This part carries a vacuum pump's motor and bearings, joins its housing to the instrument, and passes 160 W to a water block 60 x 21 x 16 mm. Heights are from the instrument plate, which has four clearance holes for M5 screws on 83 mm round a 70 mm opening: a bearing cartridge 43.96 mm across enters from below against a face at 21 (six M4 on 57 mm); the housing, bore 110 mm, lands at 84 (six M6 on 136 mm); an iron motor stator, 50 mm across, stands from 85 to 109 and must stay tight at 100 °C; a bearing carrier 64 mm across closes the top at 112 (four M3 on 57 mm); and fixed rings 103.9 mm across stand at 73 round the motor. A KF25 outlet port (M26x1.5), a 19-pin connector, a G1/8 purge plug and an M5 earth screw enter from the side; the inside is under vacuum, and 1,500 are needed a year.

Cartridge, motor, carrier and housing must share one axis, so I make the base in one piece and bore their seats together. It is turned from 6061 bar, then milled and drilled; a casting could leak through its pores, and the bar conducts heat well.

A 64 mm column rises through an annular pocket, with 7 mm of wall round the motor. The motor's seat is 49.93 mm. Warmed by 80 K it opens 0.092 mm, so the stator drops in; at 100 °C in service the iron grows too, and 0.026 mm of grip remains. A curved well in the pocket's floor leads gas to the outlet port.

A 109.85 mm spigot centres the housing. Below the 149 mm body, turned grooves leave cooling fins 118 mm across, and a notch gives the water block a flat roof and back. Side flats and spot faces seat the O-rings. The outside is black anodised, except the earth screw's spot face and thread: the film insulates, so both are masked and stay bare.

The model, in CadQuery:

```python
"""Base."""

from math import cos, hypot, radians, sin
import cadquery as cq


def section(*points):
    """A turned piece as (diameter, z): along the bottom, up the outside, down the bore. A third number is a chamfer."""
    contour = []
    for k, (d, z, *chamfer_size) in enumerate(points):
        for d1, z1, *_ in (points[k - 1], points[(k + 1) % len(points)]) if chamfer_size else ():
            share = chamfer_size[0] / hypot((d1 - d) / 2, z1 - z)
            contour.append((d + (d1 - d) * share, z + (z1 - z) * share))
        if not chamfer_size:
            contour.append((d, z))
    return contour


def core(thread):
    return round((thread[0] - thread[1]) * 20) / 20


def tapped(places, thread, depth, drilled=None):
    """Tapped holes down from the places on a workplane, drilled three pitches deeper."""
    end = drilled or depth + 3 * thread[1]
    return places.circle(thread[0] / 2).extrude(-depth).union(places.circle(core(thread) / 2).extrude(-end))


def polar(r, angle):
    return r * cos(radians(angle)), r * sin(radians(angle))


def circle_of(d, count, start=0):
    return [polar(d / 2, start + 360 * k / count) for k in range(count)]


def radial(angle, r, z):
    """A workplane on the side of the pump, its z pointing outward."""
    return cq.Workplane(cq.Plane(origin=(*polar(r, angle), z), xDir=(0, 0, -1), normal=(*polar(1, angle), 0)))


def above(points, z):
    """Places for holes that go down from z."""
    return cq.Workplane("XY", origin=(0, 0, z)).pushPoints(points)


def below(points, z):
    """Places for holes that go up from z."""
    plane = cq.Plane(origin=(0, 0, z), xDir=(1, 0, 0), normal=(0, 0, -1))
    return cq.Workplane(plane).pushPoints([(x, -y) for x, y in points])


M3, M4, M5, M6, G1_8 = (3, 0.5), (4, 0.7), (5, 0.8), (6, 1), (9.73, 0.907)
PORT_THREAD = (26, 1.5)
SPIGOT_FIT = 0.15
SHRINK = 0.07
BODY_D, BODY_Z, JOINT_Z = 149, 32, 84
FOOT_D, FIN_D, FIN_Z, FIN_T, FIN_PITCH, FINS = 96, 118, 3, 4.3, 8.5, 3
STACK_D, SPIGOT_Z, POCKET_D, POCKET_Z, COLUMN_D, COLUMN_Z = 110, 90, 104, 73, 64, 112
MOTOR_D, MOTOR_Z, CARTRIDGE_D, RECESS_D, RECESS_Z = 50, 85, 44, 70, 21
MOTOR_SEAT = MOTOR_D - SHRINK  # the stator drops into the base at 100 C, and stays tight in a bake-out
WELL_R, WELL_W, WELL_ARC, WELL_Z, EXHAUST_D = 40.5, 15, 30, 60, 20
BOLTS, BOLT_DEPTH = circle_of(136, 6, 15), 15
CARRIER_BOLTS, CARRIER_BOLT_DEPTH = circle_of(57, 4, 45), 8
UNDER_PCD, UNDER_BOLT_DEPTH = 57, 12
UNDER_BOLTS = circle_of(UNDER_PCD, 6)  # by turns for the cartridge and for the lid that closes it from below
MOUNT_HOLES, MOUNT_DEPTH = circle_of(83, 4, 45), 10
FLAT_R, PORT_Z, CONNECTOR_ANGLE = 72, 60, 45
PURGE_ANGLE, PURGE_Z, EARTH_ANGLE, EARTH_Z = 87, 65, 135, 55
EARTH_SPOT_D, EARTH_R, EARTH_DEPTH = 14, 73.5, 10
PORT_GLAND, PORT_DEPTH = (31.5, 1.5), 13  # O-ring recess (diameter, depth)
PLUG_GLAND, PLUG_DEPTH, PLUG_SPOT_D, PLUG_R = (14, 1.15), 11, 19, 73.5
CONNECTOR_GLAND, CONNECTOR_BORE, CONNECTOR_DEPTH = (22, 1.15), 17.5, 8
CONNECTOR_BOLTS = [(x, y) for x in (-11.5, 11.5) for y in (-11.5, 11.5)]  # bayonet shell 14
BLOCK_Y = -47
BLOCK_Z = 33
NOTCH_H = 16.5
BLOCK_BOLTS, BLOCK_BOLT_DEPTH = [(-17.5, -16), (17.5, -16)], 10
FIN_GAPS = [(FIN_Z + FIN_T + k * FIN_PITCH, FIN_Z + (k + 1) * FIN_PITCH) for k in range(FINS)]
BASE = section(
    (RECESS_D, 0, 0.5), (FOOT_D, 0, 0.5), (FOOT_D, FIN_Z), (FIN_D, FIN_Z, 0.5),
    *[p for z0, z1 in FIN_GAPS for p in ((FIN_D, z0), (FOOT_D, z0), (FOOT_D, z1), (FIN_D, z1))],
    (FIN_D, BODY_Z), (BODY_D, BODY_Z, 0.5), (BODY_D, JOINT_Z, 0.3), (STACK_D - SPIGOT_FIT, JOINT_Z), (STACK_D - SPIGOT_FIT, SPIGOT_Z, 0.5),
    (COLUMN_D, SPIGOT_Z), (COLUMN_D, COLUMN_Z, 0.3), (MOTOR_SEAT, COLUMN_Z, 0.5), (MOTOR_SEAT, MOTOR_Z), (CARTRIDGE_D, MOTOR_Z),
    (CARTRIDGE_D, RECESS_Z, 1), (RECESS_D, RECESS_Z))


def gland_port(place, gland, thread, depth, drilled=None):
    """A tapped port with a recess for its O-ring."""
    return tapped(place, thread, depth, drilled).union(place.circle(gland[0] / 2).extrude(-gland[1]))


base = cq.Workplane("XZ").polyline([(d / 2, z) for d, z in BASE]).close().revolve(360, (0, 0, 0), (0, 1, 0))
pocket = (
    cq.Workplane("XY", origin=(0, 0, POCKET_Z))
    .circle(POCKET_D / 2).circle(COLUMN_D / 2)
    .extrude(SPIGOT_Z - POCKET_Z)
)
base = base.cut(pocket)

# leads the gas down to the backing port
inner, outer, half_arc = WELL_R - WELL_W / 2, WELL_R + WELL_W / 2, WELL_ARC / 2
well = (
    cq.Workplane("XY", origin=(0, 0, WELL_Z))
    .moveTo(*polar(inner, -half_arc))
    .threePointArc((inner, 0), polar(inner, half_arc))
    .tangentArcPoint(polar(outer, half_arc), relative=False)
    .threePointArc((outer, 0), polar(outer, -half_arc))
    .tangentArcPoint(polar(inner, -half_arc), relative=False)
    .close()
    .extrude(POCKET_Z - WELL_Z)
)
base = base.cut(well)

# seat of the cooling block
notch = cq.Workplane("XY").box(BODY_D, BODY_D, NOTCH_H, centered=(True, False, False))
base = base.cut(notch.translate((0, BLOCK_Y - BODY_D, BLOCK_Z - NOTCH_H)))

port = radial(0, FLAT_R, PORT_Z)
base = (
    base
    .cut(port.box(BODY_D, BODY_D, 5, centered=(True, True, False)))
    .cut(gland_port(port, PORT_GLAND, PORT_THREAD, PORT_DEPTH))
    .cut(port.circle(EXHAUST_D / 2).extrude(-(FLAT_R - WELL_R + WELL_W / 4)))
)

connector = radial(CONNECTOR_ANGLE, FLAT_R, PORT_Z)
base = (
    base
    .cut(connector.box(BODY_D, BODY_D, 5, centered=(True, True, False)))
    .cut(connector.circle(CONNECTOR_BORE / 2).extrude(-FLAT_R))
    .cut(connector.circle(CONNECTOR_GLAND[0] / 2).extrude(-CONNECTOR_GLAND[1]))
    .cut(tapped(connector.pushPoints(CONNECTOR_BOLTS), M3, CONNECTOR_DEPTH))
)

purge = radial(PURGE_ANGLE, PLUG_R, PURGE_Z)
base = (
    base
    .cut(purge.circle(PLUG_SPOT_D / 2).extrude(5))
    .cut(gland_port(purge, PLUG_GLAND, G1_8, PLUG_DEPTH, PLUG_R - CARTRIDGE_D / 2 + 2))
)

earth = radial(EARTH_ANGLE, EARTH_R, EARTH_Z)
base = (
    base
    .cut(earth.circle(EARTH_SPOT_D / 2).extrude(5))
    .cut(tapped(earth, M5, EARTH_DEPTH))
)

base = (
    base
    .cut(tapped(above(BOLTS, JOINT_Z), M6, BOLT_DEPTH))
    .cut(tapped(above(CARRIER_BOLTS, COLUMN_Z), M3, CARRIER_BOLT_DEPTH))
    .cut(tapped(below(UNDER_BOLTS, RECESS_Z), M4, UNDER_BOLT_DEPTH))
    .cut(tapped(below(MOUNT_HOLES, 0), M5, MOUNT_DEPTH))
    .cut(tapped(below([(x, BLOCK_Y + y) for x, y in BLOCK_BOLTS], BLOCK_Z), M4, BLOCK_BOLT_DEPTH))
)

result = base
```
